Four of these hold a motor's steel shroud, with its fan about 6 kg, off the motor's housing, so that cooling air can flow between them. The datum is the flat corner face of the housing. The shroud's outer face lies parallel to it at 18.4 mm; its sheet is 1.5 mm thick, with a 14.2 mm hole at each place.

An M5 x 16 cap screw, with a head of 8.5 x 5, comes from outside and goes into a housing thread that is 10.5 deep. The shroud is a folded and welded piece, so its holes won't meet the threads exactly. Nothing may stand out beyond the shroud, and the spacer should stay with it when it comes off for service. Surroundings are warm and sometimes wet. Make 6,000 a year.

Because the spacer has to stay on the shroud, it is welded there, which calls for a plain weldable steel: S235, turned from bar and painted with the shroud.

A 14 mm pilot, as long as the sheet is thick, drops into the shroud's hole and ends flush outside. The 18 mm body behind it rests on the inside of the sheet and sets the air gap. Total length is 18.4 mm.

The screw's head sits in a 10 mm counterbore, 11 mm deep, so it lies about 6 mm below the surface. That leaves 7.4 mm under the head, and the M5 x 16 screw reaches 8.6 mm into the housing, inside its 10.5 mm of thread.

The through hole is 6.5 mm. Its 0.75 mm of play all round takes up the scatter of the welded shroud.

The model, in build123d:

```python
"""Shroud spacer. Sets the air gap round the housing, and hides its screw's head.

z = 0 is the shroud's outer face; z runs inward to the datum, the housing's corner face, at z = SPACER_L.
"""

import math
from build123d import *

FRAME, CLIP = 192, 21
CLEAR = {3: 3.4, 4: 4.5, 5: 5.5, 8: 9}  # clearance holes, ISO 273
SHEET = 1.52
SHROUD_W = 218
SPACER_D, SPACER_PILOT, SPACER_SINK_D, SPACER_SINK = 18, 14, 10, 11
FRAME_CORNER, SHROUD_CORNER = ((width - CLIP) / math.sqrt(2) for width in (FRAME, SHROUD_W))
SPACER_L = SHROUD_CORNER - FRAME_CORNER


def outline(points, plane=Plane.XY):
    """A closed outline; a third number rounds its corner."""
    with BuildSketch(plane) as sketch:
        with BuildLine():
            Polyline(*[p[:2] for p in points], close=True)
        make_face()
        for p in points:
            if len(p) > 2:
                fillet(sketch.vertices().sort_by_distance((*p[:2], 0))[0], p[2])
    return sketch.sketch


def half_section(points):
    """Radius and height, to be revolved about z."""
    return outline(points, Plane.XZ)


with BuildPart() as spacer:
    revolve(half_section([(SPACER_SINK_D / 2, 0), (SPACER_PILOT / 2, 0), (SPACER_PILOT / 2, SHEET), (SPACER_D / 2, SHEET), (SPACER_D / 2, SPACER_L - 1),
                          (SPACER_D / 2 - 1, SPACER_L), (CLEAR[5] / 2 + 0.5, SPACER_L), (CLEAR[5] / 2 + 0.5, SPACER_SINK), (SPACER_SINK_D / 2, SPACER_SINK)]), Axis.Z)

result = spacer.part
```
